Four motor arms of a racing quadcopter are clamped between two plates. This is the lower one, and the battery hangs under it.

- Datum: plate centre, x forward, y left.
- M3 screws pass up through it at (±21.25, ±7.5) and (±15.25, ±15.25), two for each arm. Their button heads, 5.7 mm wide, stand 1.65 mm below it. A 20 mm square of M3 holes matches the upper plate's, but stays empty: between the plates the arms' roots begin at x = ±10.2 and would overlap a screw there by 1.3 mm.
- The arms run out towards (±70, ±85). The plate should support them to nearly 30 mm from the centre.
- A strap 20 mm wide and 1.25 mm thick lies across the top at x = 0, turns down over both side edges and holds a 0.185 kg battery, 35 mm wide. It must not wander fore and aft.
- A 50 N downward knock at one motor, 110 mm from the centre, levers its arm on this plate's edge.
- Outdoor use in dry weather; 400 a year.

The arms need a flat clamp face that reaches out under them, and the strap needs a fixed place. A plate routed from 2 mm phenolic laminate gives both, without tooling.

The outline is about 54 x 51 mm. Its four corners point outward along the arms, so each arm rests on the plate to about 29 mm from the centre. That shortens the lever on which the knock acts. Between the corners, each side has a notch about 21 mm wide with its floor at y ±20.5. The 20 mm strap drops into it and is held fore and aft.

All twelve holes are 3.1 mm, close on M3, so the screws also locate the arms. A diamond opening, 15 mm across its rounded points, removes material from the middle, away from every screw. The front and rear edges dip slightly at the centre.

The strap pulls the battery up towards the eight screw heads, which stand 1.65 mm below the plate. Under a bare plate its soft cells would lie on them, and a crash could pierce a cell and start a fire. So a firm rubber pad, 3 mm thick and of 60 Shore A, is glued under the plate, with 7 mm holes round the heads; it stands 1.35 mm beyond them. A battery thrown against it at 100 g presses with 0.185 x 981 = 181 N on about 1500 mm², which squeezes the rubber by only 0.1 mm. The pad is cut to the plate's outline, so the strap's notches stay open, and the screws can be turned through its holes. It adds 7 to 8 g.

CAD program (CadQuery, mm):

```python
"""Lower plate."""

import math
import cadquery as cq

PLATE_T = 2
M3_FIT_D = 3.1
STACK, SMALL_STACK = 30.5, 20  # standard board patterns
ARM_SCREWS = (42.5, 15)
LOWER_PLATE = [(24.4, 0, 1.2), (26.8, 3, 3), (26.8, 11.5, 2), (15.6, 27, 2), (10.6, 20.5, 1.5)]
LOWER_DIAMOND = 8


def outline(corners):
    """A closed outline through corners (x, y, radius), listed anticlockwise."""
    points = [c[:2] for c in corners]
    sketch = cq.Sketch().polygon(points + points[:1])
    for x, y, radius in corners:
        if radius:
            sketch = sketch.vertices(cq.selectors.NearestToPointSelector((x, y, 0))).fillet(radius).reset()
    return sketch


def both_sides(half):
    """The corners of a half above the x axis, followed by their mirror images."""
    return half + [(x, -y, r) for x, y, r in reversed(half) if y]


def polar(radius, angle):
    return radius * math.cos(math.radians(angle)), radius * math.sin(math.radians(angle))


half = LOWER_PLATE + [(-x, y, r) for x, y, r in reversed(LOWER_PLATE)]
diamond = (
    cq.Workplane("XY")
    .placeSketch(outline([(*polar(LOWER_DIAMOND, a), 1.2) for a in range(0, 360, 90)]))
    .extrude(PLATE_T)
)
plate = (
    cq.Workplane("XY")
    .placeSketch(outline(both_sides(half)))
    .extrude(PLATE_T)  # a 3 mm rubber pad is glued to the underside, z = 0, to keep the battery off the screw heads
    .cut(diamond)
    .faces(">Z")
    .workplane(origin=(0, 0, 0))
    .rarray(STACK, STACK, 2, 2)
    .hole(M3_FIT_D)
    .rarray(*ARM_SCREWS, 2, 2)
    .hole(M3_FIT_D)
    .rarray(SMALL_STACK, SMALL_STACK, 2, 2)
    .hole(M3_FIT_D)
)

result = plate
```
